Where two layers of a refrigerator condenser meet, their steel tubes butt end to end and this piece joins and seals them by silver brazing. Both tubes are 4.76 ±0.08 mm outside. From the butt, one runs straight for 7.5 mm before it bends. The other is crossed by 1.4 mm wires, the nearest centred 7 mm away at some joints and 9 mm at the rest. The joint must hold R134a at 25 bar, which pulls the tubes apart with 44 N. A torch reaches it from one open side. Nine joints a coil make 1.8 million a year.

Silver solder needs a narrow, even gap, and the tubes vary by 0.16 mm. A raw tube bore would add its own scatter, so the bore is drilled and reamed to 4.95 mm. The gap is then 0.055 to 0.135 mm a side.

The sleeve is 10 mm long, a 5 mm lap on each tube. Shear in the braze is 44 / (π × 4.76 × 5) = 0.6 MPa. The ends stay 2.5 mm short of the bend and at least 1.3 mm clear of the wires.

Mild steel tube of 6.35 mm leaves a 0.7 mm wall after reaming. It must be bought with a 0.89 mm wall, whose 4.57 mm bore leaves 0.19 mm a side to cut. The usual 0.71 mm wall would leave only 0.01 mm, and the reamer would miss much of the bore. At 25 bar its hoop stress is 2.5 × 6.35 / 1.4 = 11.3 MPa, far below yield. Pieces are sawn off and, after reaming, tumbled, so that they slip on without a burr.

The model, in CadQuery:

```python
"""Sleeve."""

import cadquery as cq

SLEEVE_D = 6.35  # outside as SAE J526, 1/4 inch, but bought with a 0.89 mm wall to leave metal for the reamer
SLEEVE_BORE = 4.95  # reamed, so that it slips over any tube of the standard with a brazing gap
SLEEVE_L = 10  # each lap is seven walls long

result = (
    cq.Workplane("XZ")
    .circle(SLEEVE_D / 2)
    .circle(SLEEVE_BORE / 2)
    .extrude(SLEEVE_L / 2, both=True)
)
```
